- Job: close the service opening in a drone's tail, behind which lie a USB and a data socket.
- Opening: 54 x 24 mm, corner radius 6, in a nearly flat plastic wall 1.6 mm thick.
- The sockets' housing starts about 9 mm behind the wall's outer face.
- Opened by hand without tools, often with wet fingers.
- Must keep out rain and hose water and stay in place in flight.
- Outdoors in sun and fertiliser mist.
- 300 a year.

Silicone stays soft in the sun and can hold itself in the wall, so the hatch needs no screw or hinge. It is moulded in one piece.

The 60 x 30 mm flange covers the opening's edge by 3 mm all round. Behind it, a neck 0.2 mm smaller than the opening passes through the wall. A bead then stands 0.8 mm a side beyond the opening and tapers inward, so it pushes in easily and snaps behind the wall.

The back is hollowed, which leaves a rim about 2 mm thick that can fold as the bead passes. The plug is 3.3 mm deep behind the flange and, stretched over the wall, reaches at most 3.6 mm in from its outer face, well short of the sockets. A tab near one end, 14 mm wide and 9 mm long, peels the bead out from that end first.

To seal against hose water, the neck is 1.3 mm long in a wall 1.6 mm thick, so flange and bead pinch the wall with 0.3 mm of squeeze. The neck stands 0.1 mm clear of the opening a side, so if it were as long as the wall is thick, nothing would press the silicone on the wall.

The model, in CadQuery:

```python
"""Hatch. Soft plug over the service port; its bead snaps behind the shell."""

import cadquery as cq

SHELL_WALL = 1.6
HATCH_W = 60
HATCH_H = 30
HATCH_R = 9
HATCH_LIP = 3
HATCH_NECK = SHELL_WALL - 0.3  # shorter than the wall, so that flange and bead pinch it
HATCH_TAB = (-24, 2.5, 14, 9)  # x, thickness, width, reach


def oblong(width, height, radius, inset=0.0):
    return (
        cq.Sketch()
        .rect(width - 2 * inset, height - 2 * inset)
        .vertices()
        .fillet(radius - inset)
    )


def drafted(face0, face1, z0, z1, x=0):
    """A solid between two heights from an outline that grows from one to the other."""
    return (
        cq.Workplane("XY", origin=(x, 0, z0))
        .placeSketch(face0, face1.moved(cq.Location(cq.Vector(0, 0, z1 - z0))))
        .loft(ruled=True)
    )


def hatch_plan(inset=0.0):
    return oblong(HATCH_W, HATCH_H, HATCH_R, inset)


x, thick, wide, reach = HATCH_TAB

flange = cq.Workplane("XY").placeSketch(hatch_plan()).extrude(1.2)
# pull tab
tab = drafted(oblong(thick, wide, 1, -0.2), oblong(thick, wide, 1), 1.2, 1.2 + reach, x)
neck = cq.Workplane("XY").placeSketch(hatch_plan(HATCH_LIP + 0.1)).extrude(-HATCH_NECK)
bead = drafted(
    hatch_plan(HATCH_LIP + 0.4), hatch_plan(HATCH_LIP - 0.8), -HATCH_NECK - 2, -HATCH_NECK
)
hollow = drafted(
    hatch_plan(HATCH_LIP + 2 - 0.2), hatch_plan(HATCH_LIP + 2), -HATCH_NECK - 2, -0.6
)

result = flange.union(tab).union(neck).union(bead).cut(hollow)
```
